Each track of a slope mower runs round three wheels whose M10 axles are clamped between two upright webs, and this is the inner one, wanted 1,000 times a year for wet, salty work. With x forward and z up from the ground under the middle wheel, that wheel's axle is at (0, 97) and the end wheels' axles are at (±314, 115), each of which must slide 50 mm inward to release the track; a top plate's underside lies at z 149 from a bracket's wall at x -365 to x 264, and a brace lies on the web at z 141 ahead of that. The track's guide lugs pass at z 49 below and 66 mm from the end axles, and one axle may carry the whole 1,500 N machine, shared with the outer web, or 1,000 N sideways.

The web is a flat profile of 4 mm S355, laser-cut, with no bends. It runs from x -365 to 355. Its lower edge at z 75 stays 26 mm above the guide lugs, and its rounded ends stay inside their path round the end wheels.

The middle axle gets a plain 11 mm hole. The end axles get slots of 80 × 11 centred at x ±295, so an axle can go from 314 in to 260.5, a travel of 53 mm.

The slots leave the weakest place: a strip 20.5 mm deep above the front one. The web overhangs there, so only the strip below the slot holds this one's front end. Even if the upper strip bore half of 1,500 N alone, with the axle at x 314 and so 59 mm from the slot's rear end, it would see 44 N m, or 158 MPa, less than half of the steel's yield strength of 355 MPa. Upright loads are therefore no problem, and the better steel is there for the sideways load. The top edge steps down from 149 to 141 at x 264, so that top plate and brace both lie flat on it for welding.

The part in build123d (millimetres):

```python
"""Inner web."""

from build123d import *

SIDES = (-1, 1)
PLATE = 4
CLEAR = {3: 3.4, 4: 4.5, 5: 5.5, 6: 6.6, 8: 9, 10: 11, 12: 12.5}
BAND_T = 13
TREAD_H = 14
IDLER_D = 176
ROLLER_D = 140
IDLER_Z, ROLLER_Z = (TREAD_H + BAND_T + d / 2 for d in (IDLER_D, ROLLER_D))
BEAM_Z = 153
BEAM_SILL = 75
BEAM_END = 355
BEAM_TOP_END = 264
AXLE_SLOT = 80
AXLE_SLOT_X = 295
BEAM_CROWN = BEAM_Z - 3 * PLATE
CASE_REAR = -369


def outline(*corners):
    """A closed outline through corners (u, v) or (u, v, radius)."""
    with BuildSketch() as shape:
        Polygon(*[c[:2] for c in corners], align=None)
        for u, v, radius in (c for c in corners if len(c) == 3):
            fillet(shape.vertices().sort_by_distance((u, v, 0))[0], radius)
    return shape.sketch


def holes(d, *spots):
    with BuildSketch() as shape:
        with Locations(*spots):
            Circle(d / 2)
    return shape.sketch


def slots(length, width, *spots, angle=0):
    with BuildSketch() as shape:
        with Locations(*spots):
            SlotOverall(length, width, rotation=angle)
    return shape.sketch


CUT = Mode.SUBTRACT


def axle_holes():
    return slots(AXLE_SLOT, CLEAR[10], *[(e * AXLE_SLOT_X, IDLER_Z) for e in SIDES]) + holes(CLEAR[10], (0, ROLLER_Z))


top, tail = BEAM_Z - PLATE, CASE_REAR + PLATE
with BuildPart() as web:
    with BuildSketch(Plane.XZ):
        add(outline((tail, BEAM_SILL, 12), (BEAM_END, BEAM_SILL, 12), (BEAM_END, BEAM_CROWN, 4), (BEAM_TOP_END, BEAM_CROWN), (BEAM_TOP_END, top), (tail, top, PLATE)))
        add(axle_holes(), mode=CUT)
    extrude(amount=PLATE / 2, both=True)

result = web.part
```
